A leg joint turns on two angular contact bearings, 20 × 42 × 12 mm, mounted back to back against a 5 mm wide shoulder in the hub, which is open to 36 mm inside. A nut on the 20 mm shaft clamps the inner rings, which are 27 mm outside. Whatever lies between those rings decides whether the joint has play or drags, and it must keep its length under the nut's clamping force of about 8 kN. Four joints per machine make 160 a year.

If the inner rings were clamped over exactly the shoulder's width, the joint would keep whatever clearance the bearings happen to have. So the ring is 4.98 mm long, 0.02 mm shorter than the shoulder. Tightening the nut closes that gap and preloads the pair by a set amount, after which the ring stops it from being overtightened.

Length is what matters, so both faces are turned true and parallel. The bore is 20.2 mm, free of the shaft, so that the ring seats on its faces alone. At 26 mm outside it stays within the 27 mm inner rings and well clear of the turning hub.

Its end area is 210 mm², so 8 kN makes only 38 MPa. Stainless 303 turns well and won't rust inside a closed joint.

The part in OpenSCAD (millimetres):

```openscad
// Preload ring.
// Between a joint's inner rings; 0.02 shorter than the hub's shoulder is wide, so that the shaft's nut preloads the pair.

$fn = 96;

JOINT_SHAFT = 20;
HUB_SHOULDER = 5;

eps = 0.01;

module sleeve(outside, inside, start, end) {
    translate([0, 0, start])
        difference() {
            cylinder(d = outside, h = end - start);
            translate([0, 0, -eps])
                cylinder(d = inside, h = end - start + 2 * eps);
        }
}

module preload_ring() {
    half = (HUB_SHOULDER - 0.02) / 2;
    sleeve(26, JOINT_SHAFT + 0.2, -half, half);
}

preload_ring();
```
